The hollow upper arm of a painting robot has a long opening, through which its cables are laid, that must be closed to IP54. Along the arm from the shoulder axis the opening runs from 158 to 517 mm; it is 54 mm wide with round ends, inside a flat land 15 mm wide that carries a gasket. Two cables enter here through M25 × 1.5 glands, 29 mm across flats, centred at 185 and 225 mm. Two hose cleats sit on the outside at 320 and 470 mm, each held by two M4 screws 42 mm apart, set in thread lock that also seals their holes, and take the tug of the moving hoses. Hands touch the part at every service. Make 400 a year.

The glands set the thickness. They screw straight into the cover, and 5 mm gives their 1.5 mm thread just over three turns; the cleats' M4 screws get seven. So this is one flat plate with no nuts behind it, laser-cut from 5052, tapped in a jig and painted.

Its outline follows the land: 389 mm long, 84 mm wide, round at both ends. Eight M4 screws run in two rows, 35 mm either side of the middle, which is half a millimetre outside the centre of the land. They stand about 102 mm apart along the sides and 110 mm round the ends, so the gasket is pressed much the same everywhere and the ends need no screws of their own.

Both faces get a 0.4 mm chamfer round the outside, because fitters handle the plate.

CAD program (CadQuery, mm):

```python
"""Harness cover."""

import cadquery as cq

EDGE = 0.4  # chamfer on the cut edges that a hand meets
CLEARANCE = {4: 4.5}

GLAND = 25
GLAND_SPACING = 40
ARM_WINDOW = [(0, 185, 42), (0, 490, 42)]  # outline of the harness cover
ARM_PLATE_THICK = 5
ARM_PLATE_SCREWS = [(x, y) for x in (-35, 35) for y in (185, 287, 388, 490)]
ARM_PLATE_GLANDS = [(0, y) for y in (185, 185 + GLAND_SPACING)]
CLEAT_Z = (320, 470)
CLEAT_SCREWS = [(x, z) for z in CLEAT_Z for x in (-21, 21)]

(_, low, r), (_, high, _) = ARM_WINDOW

cover = (
    cq.Workplane("XY")
    .center(0, (low + high) / 2)
    .slot2D(high - low + 2 * r, 2 * r, 90)
    .extrude(ARM_PLATE_THICK)
    .faces("|Z")
    .edges()
    .chamfer(EDGE)
)

cover = (
    cover.faces(">Z")
    .workplane(origin=(0, 0, ARM_PLATE_THICK))
    .pushPoints(ARM_PLATE_SCREWS)
    .hole(CLEARANCE[4])
    .pushPoints(ARM_PLATE_GLANDS)
    .hole(GLAND)
    .pushPoints(CLEAT_SCREWS)
    .hole(4)
)

result = cover
```
